- Job: throw coolant with fines and small chips into a spiral casing, at least 15 m of head with the outlet shut, and hold the casing's pressure off an unsealed shaft opening above it.
- Datum: the casing floor, heights in mm upward. Inlet 42 across in the floor; flat roof at 21; shaft opening 40 across, from 21 to 30. The spiral wall starts at radius 54.
- Shaft: 11.96 diameter from 3 up to a shoulder, where a shim leaves its underside at 14; 19 diameter above. An M6 screw with a 17 mm washer clamps from below.
- Drive: a loose steel pin, 4 × 32, crosses the shaft at 18 and must not slide out.
- Running: 3,400 rpm, clockwise from above, 2.1 N m. The shaft bends up to 0.7 in the opening.
- Need: 3,000 a year.

At 104 mm the rim runs at 18.5 m/s, and u²/2g gives about 17.5 m; 2 mm remain to the spiral's start. The front is open, with six backswept vanes 10 mm high and channels nearly 11 mm wide, so chips pass or can be picked out.

On the back, eight radial vanes 6 mm high spin the liquid outward and hold off about 1.2 bar. A face ring inside them throttles the rest. Both sides run 0.5 mm from the casing.

A neck ring of 38 mm diameter stands in the opening, 1.0 mm clear, more than the shaft bends. Its inside is 33 mm across, so it also shuts in the 32 mm pin, which drives through a 4.3 mm slot in the hub.

Every vane lies along the pull with 3° of draft, which makes it a simple die casting in A380. Bore, faces and rims are then turned, and the wheel is balanced.

The model, in CadQuery:

```python
"""Impeller, inlet downward. Heights count from 7 mm below the casing floor: take off 7 for the brief's heights."""

import math
import cadquery as cq

DIE_STOCK = 0.5
PIN_DRAFT = 3
END_D = 12
SHOULDER_Z = 21.5
SHIM_T = 0.5  # shims of 0 to 0.75 share the play between the vanes and the back vanes
IMPELLER_R, VANE_Z, SHROUD_Z, SHROUD_T = 52, 7.5, 17.5, 4
VANES, VANE_T, VANE_LINE = 6, 4, [(21, 0), (35, 46), (49, 85)]  # radius, angle: swept back for clockwise running, seen from above
NOSE_R, NOSE_Z, HUB_R, HUB_Z, SOCKET_D, SLOT_W, SLOT_Z = 10, 9, 13.5, 29, 19.5, 4.3, 22
NECK_RING_R, NECK_RING_T, NECK_RING_Z = 19, 2.5, 36
BACK_VANES, BACK_VANE_T, BACK_VANE_R = 8, 3, 51.5  # they hold 1.2 bar of the volute's pressure off the throat
BACK_Z, FACE_RING_R = 27.5, 23  # back vanes and face ring run 0.5 under the lid; the ring throttles what is left


def tan(angle):
    return math.tan(math.radians(angle))


def polar(radius, angle):
    return radius * math.cos(math.radians(angle)), radius * math.sin(math.radians(angle))


def turned(*outline):
    """A solid of revolution about z from corners (r, z) or (r, z, fillet)."""
    points = [p[:2] for p in outline]
    section = cq.Sketch().polygon(points + points[:1])
    for r, z, round_ in [p for p in outline if len(p) == 3]:
        section = section.reset().vertices(cq.selectors.NearestToPointSelector((r, z, 0))).fillet(round_)
    return cq.Workplane("XZ").placeSketch(section.reset()).revolve(360, (0, 0, 0), (0, 1, 0))


def root_edges(z):
    """Picks the edges lying at height z, except the full circles about the axis."""
    def picked(edge):
        c = edge.Center()
        return abs(c.z - z) < 0.01 and math.hypot(c.x, c.y) > 1
    return picked


def impeller_casting():
    s, back, pin = DIE_STOCK, SHROUD_Z + SHROUD_T, tan(PIN_DRAFT)
    wheel = turned((END_D / 2 - s, NOSE_Z - s), (NOSE_R, NOSE_Z - s), (NOSE_R + 1, SHROUD_Z, 4), (IMPELLER_R + s + 0.2, SHROUD_Z), (IMPELLER_R + s, back),
                   (FACE_RING_R + 0.4, back), (FACE_RING_R, BACK_Z + s), (NECK_RING_R + s + 0.3, BACK_Z + s), (NECK_RING_R + s, NECK_RING_Z + s),
                   (NECK_RING_R - NECK_RING_T + 15 * pin, NECK_RING_Z + s), (NECK_RING_R - NECK_RING_T, back, 0.8),
                   (HUB_R + 0.4, back, 0.8), (HUB_R, HUB_Z), (SOCKET_D / 2 - s, HUB_Z), (SOCKET_D / 2 - s - 8 * pin, SHOULDER_Z), (END_D / 2 - s - 13 * pin, SHOULDER_Z))

    vane_h = SHROUD_Z - VANE_Z + s
    camber = cq.Wire.assembleEdges([cq.Edge.makeThreePointArc(*[cq.Vector(*polar(*p), SHROUD_Z) for p in VANE_LINE])])
    root = camber.offset2D(VANE_T / 2)[0]
    tip = camber.moved(cq.Location(cq.Vector(0, 0, -vane_h))).offset2D(VANE_T / 2 - vane_h * pin)[0]
    vane = cq.Workplane(obj=cq.Solid.makeLoft([root, tip]))
    for i in range(VANES):
        wheel = wheel.union(vane.rotate((0, 0, 0), (0, 0, 1), i * 360 / VANES))
    wheel = wheel.edges().filter(root_edges(SHROUD_Z)).fillet(1)

    back_vanes = (
        cq.Workplane("XY", origin=(0, 0, back))
        .polarArray((FACE_RING_R - 2 + BACK_VANE_R) / 2, 0, 360, BACK_VANES)
        .slot2D(BACK_VANE_R - FACE_RING_R + 2, BACK_VANE_T)
        .extrude(BACK_Z + s - back, taper=PIN_DRAFT)
    )
    wheel = wheel.union(back_vanes).edges().filter(root_edges(back)).fillet(0.8)

    slot = (
        cq.Workplane("YZ")
        .polyline([(-SLOT_W / 2, SLOT_Z), (SLOT_W / 2, SLOT_Z), (SLOT_W / 2 + 0.4, HUB_Z + 1), (-SLOT_W / 2 - 0.4, HUB_Z + 1)])  # takes the drive pin
        .close()
        .extrude(HUB_R + 1, both=True)
    )
    return wheel.cut(slot)


floor = SHOULDER_Z - SHIM_T
impeller = impeller_casting().intersect(
    turned((END_D / 2, NOSE_Z), (NOSE_R + 3, NOSE_Z), (NOSE_R + 3, VANE_Z), (IMPELLER_R, VANE_Z), (IMPELLER_R, BACK_Z), (NECK_RING_R, BACK_Z), (NECK_RING_R, NECK_RING_Z),
           (SOCKET_D / 2, NECK_RING_Z), (SOCKET_D / 2, floor), (END_D / 2, floor)))

result = impeller
```
